A small two-wheeled classroom robot needs a front support that slides over smooth indoor floors in any direction. It hangs below a 1.6 mm circuit board at a 3.2 mm hole and must hold the board's underside 13.3 mm above the floor there, with the board sloping 3.7 degrees nose down. Floor sensors 3 mm in diameter stand 6.5 mm from the hole's axis, so nothing may reach further than 4.5 mm from that axis. It normally carries about 1 N, and up to 35 N when a pupil pushes a plug home. 3,000 are needed a year.

Because the board slopes and the robot turns on the spot, the contact has to be round. I end the skid in a ball of 3.7 mm radius, which touches the floor properly at any small tilt and stays inside the 4.5 mm limit.

It is turned from brass bar, which cuts cleanly and slides without rusting. The overall length is the 13.3 mm that the floor height asks for.

Above the ball the neck narrows to 5.3 mm, blended with a 2 mm radius. Its flat end bears on the board around the 3.2 mm hole and leaves 1.15 mm of wall round an M3 thread. The thread is 6 mm deep; an M3 x 6 screw from above uses 4.4 mm of it after passing the board. The drilled hole ends about 4 mm short of the ball's tip, so there is solid brass to wear. Even 35 N is a trifle for this section.

The part in build123d (millimetres):

```python
"""Skid."""

import math
from build123d import *

M3 = 3.0
POST_THREAD, POST_DRILLED, TAP_DRILL, POST_MOUTH = 6, 8.5, 2.5, 3.3
SKID_L = 13.3
SKID_BALL_R = 3.7
SKID_NECK_D = 5.3
SKID_BLEND_R = 2


def slope(angle):
    return math.tan(math.radians(angle))


def blind_thread():
    """Half section of the M3 hole in the skid's flat end."""
    r = M3 / 2
    with BuildSketch() as section:
        Polygon((0, 0), (POST_MOUTH / 2, 0), (r, POST_MOUTH / 2 - r), (r, POST_THREAD), (TAP_DRILL / 2, POST_THREAD), (TAP_DRILL / 2, POST_DRILLED),
                (0, POST_DRILLED + TAP_DRILL / 2 / slope(59)), align=None)
    return section.sketch


def skid_profile():
    """Half section; the shoulder that lies against the board is at 0 and the ball is up."""
    neck, ball_z = SKID_NECK_D / 2, SKID_L - SKID_BALL_R
    meet = ball_z - math.sqrt(SKID_BALL_R**2 - neck**2)
    with BuildSketch() as profile:
        with BuildLine():
            Polyline((0, SKID_L), (0, 0), (neck, 0), (neck, meet))
            ThreePointArc((neck, meet), (SKID_BALL_R, ball_z), (0, SKID_L))
        make_face()
        fillet(profile.vertices().sort_by(Axis.Y)[-2], SKID_BLEND_R)
    return profile.sketch


with BuildPart() as skid:
    revolve(Plane.XZ * skid_profile(), Axis.Z)
    revolve(Plane.XZ * blind_thread(), Axis.Z, mode=Mode.SUBTRACT)

result = skid.part
```
